A robot's hollow base is closed from below by a round steel cover, 520 across and 2 thick. We need its gasket, to keep dust and splashed water from the cables inside (IP54).

All sizes are about the base's centre. The cover lies in a milled recess of 522. The base's mouth is 479 wide there, and the face round it is flat. Eight M5 screws hold the cover, on a circle of 502, the first at 22.5°. When they are tight, 0.8 mm remains between cover and base. The floor may be oily. The cover comes off when the harness is changed, and the gasket should survive that. 400 a year.

I drew a flat ring from soft closed-cell NBR sheet, 2 mm thick. It stands oil, and the screws squeeze it to half, down to an M5 washer, 1 mm thick, that lies in each hole as a stop. A steel-rule die cuts ring and holes in one stroke, so the holes always fit the cover.

The outside follows the cover at 520. I set the inside at 484, a little back from the mouth, so that no edge hangs into the opening where a cable could catch it. That makes the ring 18 mm wide with the screw circle in its middle, and leaves 4 mm of rubber on both sides of each 10 mm hole. Such sheet is weaker than solid rubber, but the ring weighs only about 10 g, so it can be lifted off and laid back without tearing.

The plainer choice, solid sheet 1 mm thick, wouldn't seal midway between the screws. Solid NBR takes about 1 N/mm² to be squeezed by a fifth, which is 18 N on each millimetre of the ring. The screws stand 192 mm apart, and under that load a 50 mm wide strip of the 2 mm cover would bow by 9 mm between them, where there is only 0.2 mm of squeeze to lose. Soft closed-cell sheet takes only about 0.05 N/mm² to be squeezed to half, so the cover bows by less than 0.5 mm, and over half of the 1 mm squeeze is left midway. The washers make the gap under the cover 1 mm instead of 0.8, so I ask the cover's designer to let it stand 0.2 mm lower, and to add the eight washers to its screws.

The part in FreeCAD (millimetres):

```python
"""Floor gasket."""

import math

import FreeCAD as App
import Part
from FreeCAD import Vector


def polar(radius, angle):
    return radius * math.cos(math.radians(angle)), radius * math.sin(math.radians(angle))


def spaced(count, first=0):
    return tuple(first + 360 * k / count for k in range(count))


def circle_of(pcd, angles):
    return tuple(polar(pcd / 2, angle) for angle in angles)


STOP_WASHER = (10, 1)  # M5, one lies in each screw hole: diameter, thickness
GASKET_SHEET = 2  # of soft closed-cell NBR
FLOOR_COVER = (520, 2)  # under the dome: diameter, thickness
FLOOR_OPENING = 484

FLOOR_HOLES = [(*spot, STOP_WASHER[0]) for spot in circle_of(502, spaced(8, 22.5))]
d = FLOOR_COVER[0]
thickness = GASKET_SHEET
holes = [(0, 0, FLOOR_OPENING), *FLOOR_HOLES]

disc = Part.makeCylinder(d / 2, thickness)
cutters = [Part.makeCylinder(hole / 2, thickness + 2, Vector(x, y, -1)) for x, y, hole in holes]

result = disc.cut(cutters)
Part.show(result)
```
